This hatch closes the battery bay in the underside of a robot vacuum cleaner. Sizes are in mm from the cleaner's centre at floor level: x to the R side, y to the rear, z up.

- Recess in the chassis: x -67.9 to 33.1, y -84.3 to -26.9, roof at z 14.4. A side brush housing cuts off the corner at low x and low y, from (-67.9, -66) through (-57, -75.5) to (-42, -84.3).
- The outside lies flush at z 10.
- The chassis offers fixing points at (-44.8, -76.3) and (22, -76.3). Across the rear edge run two slots, 4.6 wide, at x -63.9 and 29.8, over a skin whose top is at z 13. They reach from y -34.2 to -24.2 and cut through the roof, clear up to z 17.4.
- At x 0 the front edge meets an open well with room for a fingernail. There the recess has a notch for a lip, 16.6 wide and out to y -85.5.
- A 200 g pack of four cells lies above, its underside at z 14.9, held by a 3.5 thick foam pad that should be squeezed by a third. Cell axes run along x at y -59.1 and -40.1.
- A rating label, 92.4 x 37.7 x 0.2, goes outside.
- One screwdriver opens it. 50,000 a year.

The hatch carries only a 2 N pack and the push of its foam pad, but it must sit flush and open easily. I mould it in PC-ABS, like the underside around it.

The plate is 2.6 thick, which leaves 2.3 mm for the foam pad, a squeeze of one third. A rim 1.3 thick rises to the recess's roof and stiffens the edge. Two ribs run under the cell axes and end 0.5 below the pack, so they catch it if the foam gives way.

Two tabs at the rear reach 2.4 past the edge and hook over the chassis skin, so two screws at the front are enough. Their heads sink 2.4 deep into bosses 8.4 across, which leaves 2 mm of plastic under each head. A lip 16 wide reaches toward the open well, where a fingernail lifts the hatch.

The label lies in a recess as deep as the label is thick, so its edge does not catch on rugs.

The model, in CadQuery:

```python
"""Battery hatch."""

import cadquery as cq

WALL = 3
SMALL_CLEAR = 2.6
UNDER = 10  # floor clearance
FLOOR = UNDER + WALL
HATCH_X, HATCH_Y, HATCH_TOP, HATCH_T, HATCH_SINK = (-67.6, 32.8), (-84, -27.2), 14.4, 2.6, 2.4
HATCH_SCREWS, HATCH_TABS = [(-44.8, -76.3), (22, -76.3)], (-63.9, 29.8)
LABEL_X, LABEL_Y, LABEL_T = (-64.2, 28.2), (-68.3, -30.6), 0.2
BATTERY_AT = (-23, -49.6)


def outline(*corners):
    """A closed wire through corners (x, y, radius)."""
    wire = cq.Wire.makePolygon([cq.Vector(x, y, 0) for x, y, r in corners], close=True)
    for x, y, r in corners:
        corner = min(wire.Vertices(), key=lambda v: (v.Center() - cq.Vector(x, y, 0)).Length)
        wire = wire.fillet2D(r, [corner])
    return wire


def plate(wires, z0, z1):
    return cq.Workplane("XY").add(wires).toPending().extrude(z1 - z0).translate((0, 0, z0))


def block(x0, x1, y0, y1, z0, z1):
    return cq.Workplane("XY", origin=(x0, y0, z0)).box(x1 - x0, y1 - y0, z1 - z0, centered=False)


def rods(d, z0, z1, points):
    return cq.Workplane("XY", origin=(0, 0, z0)).pushPoints(points).circle(d / 2).extrude(z1 - z0)


def hatch_plan():
    (x0, x1), (y0, y1) = HATCH_X, HATCH_Y
    return outline((x0, y1, 1), (x0, -66, 3), (-57, -75.5, 50), (-42, y0, 3), (x1, y0, 1), (x1, y1, 1))


def hatch_lip():
    """It reaches the caster's well, where a finger lifts it."""
    return block(-8, 8, HATCH_Y[0] - 1.2, HATCH_Y[0] + 1, UNDER, UNDER + HATCH_T)


plan = hatch_plan()
hatch = plate([plan], UNDER, UNDER + HATCH_T).union(hatch_lip())

rim = plan.offset2D(-0.6, "intersection") + plan.offset2D(-1.9, "intersection")
hatch = hatch.union(plate(rim, UNDER + 2, HATCH_TOP))
hatch = hatch.union(rods(8.4, UNDER + 2, HATCH_TOP, HATCH_SCREWS))

# ribs under the cells
for d in (-9.5, 9.5):
    y = BATTERY_AT[1] + d
    hatch = hatch.union(block(HATCH_X[0] + 1, HATCH_X[1] - 1, y - 0.6, y + 0.6, UNDER + 2, HATCH_TOP))

for x in HATCH_TABS:
    hook = (
        cq.Workplane("YZ", origin=(x - 2, 0, 0))
        .polyline([
            (HATCH_Y[1] + y, z)
            for y, z in (
                (-2.5, FLOOR + 0.05),
                (2.4, FLOOR + 0.05),
                (2.4, HATCH_TOP + 0.4),
                (-1.2, HATCH_TOP + 1.2),
                (-2.5, HATCH_TOP - 0.2),
            )
        ])
        .close()
        .extrude(4)
    )
    hatch = hatch.union(block(x - 2, x + 2, HATCH_Y[1] - 3, HATCH_Y[1], UNDER + 2, HATCH_TOP)).union(hook)

label = (
    block(LABEL_X[0] - 0.2, LABEL_X[1] + 0.2, LABEL_Y[0] - 0.2, LABEL_Y[1] + 0.2, UNDER, UNDER + LABEL_T)
    .edges("|Z")
    .fillet(2 + 0.2)
)
hatch = (
    hatch.cut(label)
    .cut(rods(6, UNDER, UNDER + HATCH_SINK, HATCH_SCREWS))
    .cut(rods(SMALL_CLEAR, UNDER, HATCH_TOP, HATCH_SCREWS))
)

result = hatch
```
